Seven leads loop behind the waist of an exhibition robot that turns 30° either way and nods, and they have to be held at the pelvis so that no pull reaches a plug. The pelvis offers an upright plate with two M3 threads 76 mm apart. From the midpoint between them, the leads run level, square to the plate, 11 mm higher; the outer two turn aside behind it, and the rest pass through a window 40 mm wide that reaches 23 mm up. They are to be gripped 22 mm behind the plate. Sideways they lie at -20, -15, 10, 15 and 20 mm (2.6 mm thick), -8 (4 mm) and 1 (6.5 mm). A loose upper jaw, 10 by 62 mm, closes on them with two M3 screws 52 mm apart. A snagged loop can pull with about 40 N. Five are needed a year.

The shape is a bracket with seven grooves of three sizes in it. Milled, it would need several ball cutters and two set-ups, so I have it sintered in PA12, where the grooves cost nothing.

A foot 88 mm wide and 8 mm thick lies on the plate, with its screws outside the 62 mm arm so that a driver reaches them. The arm runs back to a block whose top is the lower half of the clamp, 5 mm above the arm, so the leads pass over it freely, into the window or off to the side.

Each groove is 0.4 mm smaller than its lead, which grips the jacket without crushing it, and its mouths flare so that a moving lead doesn't bend over an edge. Two M3 inserts take the clamp's screws, because threads in nylon wear when leads are changed. With 40 N pulling 17 mm above the foot's lower edge, and the screws 6 mm above it, each screw sees about 57 N.

The model, in CadQuery:

```python
"""Lead saddle, with the fixed jaw of the clamp. x points forward and z up; the plate's rear face is x = -18.75,
and the midpoint between its two threads lies there at y = 0, z = 19."""

import cadquery as cq

LARGE_WIDTH = 33.5
CLEAR = {2: 2.2, 2.5: 2.7, 3: 3.4, 4: 4.5, 6: 6.6}
INSERT_LENGTH = 4
SHEET = 2
FRAME_IN = LARGE_WIDTH / 2  # the frame plates lie on the flanks of the large servos
FRAME_OUT = FRAME_IN + SHEET
BUS_LEAD = 2.6
POWER_LEAD = 6.5
CONTROL_LEAD = 4
WAIST_LEADS = {"right hip": (-20, BUS_LEAD), "right lower leg": (-15, BUS_LEAD), "control": (-8, CONTROL_LEAD), "power": (1, POWER_LEAD),
               "waist yaw": (10, BUS_LEAD), "left lower leg": (15, BUS_LEAD), "left hip": (20, BUS_LEAD)}
JAW = (10, 62, 10)
JAW_SCREW_Y = 26
JAW_SQUEEZE = 0.4
PELVIS_CLAMP = (-41, 30)
SADDLE_FOOT, SADDLE_SCREW = (8, 88, 12), (38, 19)  # on the rear pelvis plate; y and z of its screws


def both_sides(points):
    return [(s * y, z) for y, z in points for s in (-1, 1)]


PELVIS_JAW = (PELVIS_CLAMP[0], 0, PELVIS_CLAMP[1])
JAW_SCREWS = [(0, s * JAW_SCREW_Y) for s in (-1, 1)]
SADDLE_SCREWS = both_sides([SADDLE_SCREW])


def lead_grooves(body, place):
    """A groove with flared mouths for each lead that crosses the waist."""
    end, flare = JAW[0] / 2, 0.8
    x, y0, z = place
    for y, d in WAIST_LEADS.values():
        r = (d - JAW_SQUEEZE) / 2
        groove = (
            cq.Workplane("XY", origin=(x, y0 + y, z))
            .polyline([(-end, 0), (end, 0), (end, r + flare), (end - 2 * flare, r), (2 * flare - end, r), (-end, r + flare)])
            .close()
            .revolve(360, (0, 0, 0), (1, 0, 0))
        )
        body = body.cut(groove)
    return body


def fixed_jaw(body, place):
    top = cq.Workplane("XY", origin=place)
    body = body.union(top.rect(JAW[0], JAW[1]).extrude(-JAW[2]))
    body = lead_grooves(body, place)
    return body.cut(top.pushPoints(JAW_SCREWS).circle(4 / 2).extrude(-(INSERT_LENGTH + 2)))


plate = cq.Workplane("YZ", origin=(-FRAME_OUT, 0, 0))
behind = plate.center(0, SADDLE_SCREW[1])
saddle = behind.rect(SADDLE_FOOT[1], SADDLE_FOOT[2]).extrude(-SADDLE_FOOT[0]).edges("|X").fillet(3)
saddle = saddle.union(
    cq.Workplane("YZ", origin=(-FRAME_OUT, 0, SADDLE_SCREW[1]))
    .rect(JAW[1], SADDLE_FOOT[2])
    .extrude(-(JAW[0] / 2 - PELVIS_CLAMP[0] - FRAME_OUT))
)
saddle = fixed_jaw(saddle, PELVIS_JAW)
saddle = saddle.cut(
    cq.Workplane("YZ", origin=(-FRAME_OUT, 0, 0))
    .pushPoints(SADDLE_SCREWS)
    .circle(CLEAR[3] / 2)
    .extrude(-SADDLE_FOOT[0])
)

result = saddle
```
